- Foot of a coffee press. It carries a hot glass vessel and the springy steel frame round it. 100,000 a year.
- Datum: table at z = 0, vessel axis at x = y = 0, spout toward +x.
- Vessel: 88 ±0.5 mm outside, heel radius 6 mm, standing at z = 5.
- Frame: 0.8 mm sheet, lower edge at z = 5. Its outside reaches x = +45.6 and ends in a flat at x = -46.8. The vessel spreads its sides to a radius of up to 45.05 mm.
- Four frame tabs, 6 mm wide, hang 6.5 mm below that edge and are folded inward under the base. Middles of their inner faces: (32.1, ±30.7) and (-33.9, ±31.1), at 45°. They shift slightly as the frame spreads.
- Load: 55 N down; when lifted, 50 N shared by the tabs.
- Room: under 120 mm wide; the handle starts 25 mm above the table.
- Boiling water in the vessel; washed often.

The base must locate the frame without stopping its sides from spreading. It is injection moulded in polypropylene, which stands hot water and washing, with walls 1.8 to 2 mm thick and with 1° of draft on the well and the ribs.

It is a hollow foot, 106 mm across and 14 mm high, centred 0.5 mm toward the frame's flat. A well 9 mm deep follows the frame with 0.3 mm of play. It is opened to a radius of 45.4 mm at the sides, so the widest glass still leaves 0.35 mm.

The floor is 2 mm thick, which leaves 4.5 mm of each tab to fold. A folded tab ends 2.2 mm above the table. The slots are 2 x 7.4 mm, 0.7 mm longer than the tab at each edge, so the tabs can shift.

Eight radial ribs and a ring, 1.2 mm thick and 2.4 mm deep, stiffen the floor under the vessel. They run between the tabs and stop 0.6 mm above the table.

CAD program (FreeCAD, mm):

```python
"""Base. A hollow foot with a well for the frame, ribbed underneath."""

import FreeCAD as App
import Part
from FreeCAD import Vector
from math import acos, atan2, cos, degrees, radians, sin, tan

WALL = 2
DRAFT = 1
BASE_R, BASE_TOP_R, BASE_H, BASE_EDGE = 53, 52.2, 14, 1.5
BASE_X = -0.5  # centred on the frame, which stands off the glass behind the handle
FLOOR_Z, SEAT_PLAY, WELL_R = 5, 0.3, 45.4  # the well in which frame and glass stand leaves the frame's sides room to spread
RIBS, RIB_T, RIB_H, RIB_RING_R = 8, 1.2, 2.4, 16  # two between each pair of tabs
GLASS_R = 44
FRAME_T, GRIP = 0.8, 0.6  # a side: it presses a glass of 88 +/- 0.5 with 60 to 170 N in all, and takes one of 89
FRAME_R = GLASS_R - GRIP
FRONT, FRONT_ANGLE, FLANK, BACK_R = 1.4, 94, 6.5, 40.5  # the front bow's centre and half its arc, the flat flanks, the back bows
LAND_X, LAND_HALF, LAND_R = 46, 7, 10  # the flat behind the handle
TAB_W = 6
TAB_ANGLE = 45
SLOT_W, SLOT_PLAY, SLOT_SLIDE = 2, 0.35, 0.7  # play outside a tab, and at each of its edges
UP = Vector(0, 0, 1)


def polar(r, angle, z=0):
    return Vector(r * cos(radians(angle)), r * sin(radians(angle)), z)


FRONT_CENTRE = Vector(FRONT, 0, 0)
LAND_CENTRE = Vector(LAND_R - LAND_X, -LAND_HALF, 0)
BACK_CENTRE = FRONT_CENTRE + polar(FRAME_R - BACK_R, -FRONT_ANGLE) + polar(FLANK, -FRONT_ANGLE - 90)
REACH = BACK_CENTRE - LAND_CENTRE
LAND_ANGLE = degrees(atan2(REACH.y, REACH.x) + acos((BACK_R - LAND_R) / REACH.Length))
TABS = [(App.Placement(Vector(x, side * y, 0), App.Rotation(UP, -side * angle)), r) for side in (1, -1)
        for x, y, angle, r in ((FRONT, 0, TAB_ANGLE, FRAME_R), (BACK_CENTRE.x, BACK_CENTRE.y, 180 - TAB_ANGLE, BACK_R))]


def crossing(centre, r, round_r):
    """Where a bow meets the round of the well: the angle about the bow's centre, and about the well's."""
    d = centre.Length
    towards = atan2(centre.y, centre.x)
    about_bow = towards + acos((round_r ** 2 - d ** 2 - r ** 2) / (2 * d * r))
    about_well = towards + acos((round_r ** 2 + d ** 2 - r ** 2) / (2 * d * round_r))
    return degrees(about_bow), degrees(about_well)


def well_plan(out, z):
    """Room for the frame, free and spread."""
    room = FRAME_T + SEAT_PLAY + out
    front_r, back_r, land_r, round_r = FRAME_R + room, BACK_R + room, LAND_R + room, WELL_R + out
    front_bow, front_round = crossing(FRONT_CENTRE, front_r, round_r)
    back_bow, back_round = crossing(BACK_CENTRE, back_r, round_r)
    bows = [
        (FRONT, 0, front_r, -front_bow, front_bow),
        (0, 0, round_r, front_round, -back_round),
        (BACK_CENTRE.x, -BACK_CENTRE.y, back_r, -back_bow, 180 - LAND_ANGLE),
        (LAND_CENTRE.x, -LAND_CENTRE.y, land_r, 180 - LAND_ANGLE, 180),
        (LAND_CENTRE.x, LAND_CENTRE.y, land_r, 180, 180 + LAND_ANGLE),
        (BACK_CENTRE.x, BACK_CENTRE.y, back_r, 180 + LAND_ANGLE, 360 + back_bow),
        (0, 0, round_r, 360 + back_round, 360 - front_round),
    ]
    arcs = [Part.makeCircle(r, Vector(x, y, z), UP, start, end) for x, y, r, start, end in bows]
    edges = []
    for arc, following in zip(arcs, arcs[1:] + arcs[:1]):
        edges.append(arc)
        end, start = arc.Vertexes[-1].Point, following.Vertexes[0].Point
        if end.distanceToPoint(start) > 1e-6:
            edges.append(Part.makeLine(end, start))
    return Part.Wire(edges)


def tab_slots():
    slots = []
    width = TAB_W + 2 * SLOT_SLIDE
    for place, r in TABS:
        corner = Vector(r + FRAME_T + SLOT_PLAY - SLOT_W, -width / 2, FLOOR_Z - WALL)
        slot = Part.makeBox(SLOT_W, width, WALL, corner)
        slot.Placement = place
        slots.append(slot)
    return slots


def well(out, z, height):
    """The well's plan drawn up from z, widening with the draft."""
    low = well_plan(out, z)
    high = well_plan(out + height * tan(radians(DRAFT)), z + height)
    return Part.makeLoft([low, high], True, True)


def rib_plan(inset, z):
    x1, x2 = RIB_RING_R + inset, WELL_R + 0.5 - inset
    y = RIB_T / 2 - inset
    return Part.makePolygon([Vector(x1, -y, z), Vector(x2, -y, z), Vector(x2, y, z), Vector(x1, y, z), Vector(x1, -y, z)])


under = FLOOR_Z - WALL
centre = Vector(BASE_X, 0, 0)
hollow = Part.makeCone(BASE_R - WALL, BASE_TOP_R - WALL + 0.3, BASE_H - WALL, centre)

narrowing = RIB_H * tan(radians(DRAFT))
rib = Part.makeLoft([rib_plan(0, under), rib_plan(narrowing, under - RIB_H)], True, True)
ring_outer, ring_inner = RIB_RING_R + RIB_T / 2, RIB_RING_R - RIB_T / 2
ring = Part.makeCone(ring_outer, ring_outer - narrowing, RIB_H, Vector(0, 0, under), -UP).cut(
    Part.makeCone(ring_inner, ring_inner + narrowing, RIB_H, Vector(0, 0, under), -UP))
ribs = ring.multiFuse([rib.rotated(Vector(0, 0, 0), UP, i * 360 / RIBS) for i in range(RIBS)])
ribs = ribs.removeSplitter().rotated(Vector(0, 0, 0), UP, 180 / RIBS)

base = Part.makeCone(BASE_R, BASE_TOP_R, BASE_H, centre)
base = base.makeFillet(BASE_EDGE, [e for e in base.Edges if abs(e.CenterOfMass.z - BASE_H) < 1e-4])
base = base.cut(hollow)
base = base.fuse(well(WALL - 0.2, under, BASE_H - WALL - under))
base = base.cut(well(0, FLOOR_Z, BASE_H - FLOOR_Z))
base = base.fuse(ribs).removeSplitter()

base = base.makeFillet(WALL / 4, [e for e in base.Edges if abs(e.CenterOfMass.z - (BASE_H - WALL)) < 1e-4])
base = base.cut(tab_slots())

result = base
Part.show(result)
```
